Plastic covers on a warehouse robot are fastened near their lower edge to a steel base plate. Six small supports per robot do this, 1,800 a year, all alike.

- Base plate: a 5.5 mm hole for each support; an M4 screw comes up from below.
- Cover: its inside leans outward by 5° toward the top.
- The support's outer face must run parallel to the cover and meet the base plate's top 23 mm outboard of the hole.
- Fixing point on that face: 14.2 mm up, M4. In two places a screw comes in through the cover; in four, a pot magnet with an M4 stud sits there and pulls with 60 N.
- Only the outside is within reach once the covers are on.
- Dry indoor use; the supports stay on the frame when covers come off.

Two faces at a fixed angle, 1,800 times a year: a laser-cut strip with one fold is all it takes. I use 2.28 mm S235, tumbled to take off the burrs and zinc plated.

The strip is 30 mm wide, with a 30 mm foot and a 40 mm upright. The fold stops at 85° instead of 90°, so the upright lies parallel to the cover and a magnet meets its steel disc flat.

Both holes are 5.4 mm and take M4 self-clinching nuts on the inner faces. Nobody can hold a loose nut there, and the same thread serves screw or magnet stud, so one part does for all six places.

The magnet's 60 N acts 14.2 mm up, which makes 0.85 N·m. At the weakest section, across the foot's hole, that is 852 / 21.3 = 40 MPa, so pulling a cover off does not bend the bracket.

The part in build123d (millimetres):

```python
"""Cover bracket."""

import math
from build123d import *

TUCK = 5
SIDE_SCREW_Z = 54
THIN = 2.28
PLATE = 4.76
BEND_R = 3.2
CLINCH = {4: 5.4, 5: 6.4}
BASE_Z = 35
FLOOR = BASE_Z + PLATE
BRACKET_W, BRACKET_FOOT, BRACKET_SCREW = 30, 30, 23
X = Vector(1, 0, 0)
Z = Vector(0, 0, 1)
CUT = Mode.SUBTRACT


def sin(a):
    return math.sin(math.radians(a))


def cos(a):
    return math.cos(math.radians(a))


def tan(a):
    return math.tan(math.radians(a))


def heading(a):
    return Vector(cos(a), sin(a), 0)


def block(xs, ys, zs, mode=Mode.ADD):
    with Locations((sum(xs) / 2, sum(ys) / 2, sum(zs) / 2)):
        Box(*(abs(b - a) for a, b in (xs, ys, zs)), mode=mode)


def upright_screw(lean, out=0):
    """On a cover bracket's upright, that far outside it."""
    return Rot(0, lean, 0) * Pos(out, 0, SIDE_SCREW_Z - FLOOR) * Rot(0, 90, 0)


def flange(root, way, up, width, height, t, angle=90, radius=BEND_R):
    """Folds a flange toward up from the edge of a plate that runs out along way. root: the edge's middle, inside the bend; height: outside."""
    straight = height - (radius + t) * tan(angle / 2)
    arc = lambda r, a: Vector(r * sin(a), radius - r * cos(a))
    with BuildSketch(Plane(origin=root, x_dir=way, z_dir=way.cross(up)), mode=Mode.PRIVATE) as section:
        with BuildLine():
            for r in (radius, radius + t):
                ThreePointArc(arc(r, 0), arc(r, angle / 2), arc(r, angle))
            inner, outer = arc(radius, angle), arc(radius + t, angle)
            Polyline(inner, inner + heading(angle) * straight, outer + heading(angle) * straight, outer)
            Line((0, 0), (0, -t))
        make_face()
    extrude(section.sketch, width / 2, both=True)


def angle_section(width, height, up=1, lean=0, foot=BRACKET_FOOT, t=THIN):
    """An angle with its outer corner at the origin, its foot toward -x."""
    turn = (BEND_R + t) * tan((90 - lean) / 2)
    block((-foot, -turn), (-width / 2, width / 2), (0, up * t))
    flange((-turn, 0, up * t), X, Z * up, width, height, t, 90 - lean)


lean = TUCK

with BuildPart() as bracket:
    angle_section(BRACKET_W, 40, lean=lean)
    with Locations(upright_screw(lean), Pos(-BRACKET_SCREW, 0, 0)):
        Cylinder(CLINCH[4] / 2, 3 * THIN, mode=CUT)

result = bracket.part
```
